Design the 21 gauge needle tube for a device that draws a drug from a vial into a syringe and then injects it. It carries the drug and pierces skin once. Datum: the tube's rear end.

The hub's hole is 0.77 mm across for the first 3 mm. From 3 to 9 mm a well leaves room for a bond, and the hub's nose ends at 9. At least 32 mm must stand free beyond it. A safety shield later closes over the tube, and its end wall lies 47 from the datum, so the point must stay short of that. The shield's catch bends past the tube from the side, then traps it.

The outside is 0.8 mm, as the gauge demands; the bore must be at least 0.45. The tube takes a 44 N pull. It is sterilised by ethylene oxide and used once. Production is 5,000,000 a year.

A drawn tube is the natural start: 21 gauge is a stock size, and only cutting, grinding, deburring and washing remain, then a film of medical silicone on the free length once the bond has cured. Stainless 304, hard drawn, is safe with the drug and stiff enough for a thin needle. With a 0.15 mm wall the bore is 0.5. The metal's section is 0.31 mm², so 44 N gives about 144 MPa, far below the strength of hard-drawn tube.

The length is 45.2 mm. That leaves 36.2 free beyond the nose and nearly 2 mm to the shield's end wall. The 0.8 outside is 0.03 over the hub's hole, so the tube presses in and stands straight while the bond cures.

The point is a lancet of three flat grinds, all within a wheel's reach. The main bevel is at 12°, about 3.8 mm long; two side bevels at 33°, turned 60° each way, sharpen the tip.

The part in OpenSCAD (millimetres):

```openscad
// Cannula.

$fn = 96;

eps = 0.01;

CANNULA_D = 0.8;
CANNULA_WALL = 0.15;
CANNULA_L = 45.2;
BEVELS = [[12, 0], [33, 60], [33, -60]];  // slope, and its way in plan: the main grind and two side grinds
GRIND = 10;  // reach of the grinding cutter

module tube() {
    // runs past the tip, where the grinds end it
    rotate([90, 0, 90])
        linear_extrude(CANNULA_L + eps)
            difference() {
                circle(d = CANNULA_D);
                circle(d = CANNULA_D - 2 * CANNULA_WALL);
            }
}

// all that lies under a sloped plane through the tip
module grind(slope, way) {
    translate([CANNULA_L, 0, CANNULA_D / 2])
        rotate([0, -slope, way])
            translate([-GRIND, -GRIND, -GRIND])
                cube([2 * GRIND, 2 * GRIND, GRIND]);
}

module cannula() {
    difference() {
        tube();
        for (bevel = BEVELS)
            grind(bevel[0], bevel[1]);
    }
}

cannula();
```
